Between prints, a stamp's text plate rests against this part and takes up water-based ink from it. It is glued into a tray whose cavity is 48.8 x 26.2 mm at the rim, 0.1 mm less each way at the floor, and 6.6 mm deep. The text plate, 47 x 18 mm and centred on the tray, comes in from the open side and presses with about 5 N. With nothing in the tray, the plate would stop 5.2 mm from the floor. Users hold the tray by its rim and must not get ink on their fingers. The tray is used face down and is not sealed. The yearly need is 500,000.

Open-cell foam holds water-based ink by capillary action, so the pad can hang face down unsealed. A steel-rule die cuts it from sheet as a plain rectangle with 1 mm corner radii.

At 48.6 x 26 mm it fills the cavity and still drops in. It reaches 0.8 mm past the text at each end and 4 mm at each side.

The thickness lies between two limits. Above 6.6 mm the inked face would stand proud of the rim and touch fingers. At 5.2 mm the text plate would reach its stop without pressing. At 6 mm the face is 0.6 mm below the rim, and the foam can settle by up to 0.8 mm before the plate stops pressing on it.

The model, in CadQuery:

```python
"""Ink pad."""

import cadquery as cq

PAD_L, PAD_W, PAD_T = 48.6, 26, 6
CUT_R = 1

result = (
    cq.Workplane("XY")
    .box(PAD_L, PAD_W, PAD_T, centered=(True, True, False))
    .edges("|Z")
    .fillet(CUT_R)
)
```
